Cables run inside a gantry's hollow beam, and a fitter has to reach in to lead them round to their outlets. The reach-in openings are 90 mm holes in the beam's flat rear wall, which is 8 mm thick and can be drilled and tapped as you like.

Design what closes them. It comes off only for service, with ordinary hand tools, and must keep slag and cutting dust off the cables. No pressure or load acts on it beyond a knock from a hand or a hose.

The flat of the wall reaches 78 mm above and below the hole's centre, and the nearest bracket is 85 mm away to the side. Count on 300 a year.

A flat disc is enough, since nothing loads it. It is 130 mm across, so it overlaps the 90 mm hole by 20 mm all round and stays on the flat of the wall, 13 mm inside its limit.

Four 5.5 mm holes lie on a 112 mm circle. That puts the screws 11 mm outside the opening's edge, with enough wall for an M5 thread, and 9 mm inside the disc's own edge. The beam's 8 mm wall takes the threads, so no nuts can fall among the cables. A round cover with four equal holes fits in any of four positions.

DC01 sheet, 1.9 mm thick, stays flat between the screws without a fold or a rib. It is laser-cut in one pass, holes included, and powder coated against rust.

The model, in CadQuery:

```python
"""Hand cover. Closes a hole through which the cables are led round into their ports."""

import cadquery as cq

SHEET = 1.9
CLEAR = {3: 3.4, 4: 4.5, 5: 5.5, 6: 6.6, 8: 9, 10: 11, 12: 13.5}  # ISO 273 medium
HAND_COVER = 130
HAND_CIRCLE = 112

result = (
    cq.Workplane("XY")
    .circle(HAND_COVER / 2)
    .polarArray(HAND_CIRCLE / 2, 45, 360, 4)
    .circle(CLEAR[5] / 2)
    .extrude(SHEET)
)
```
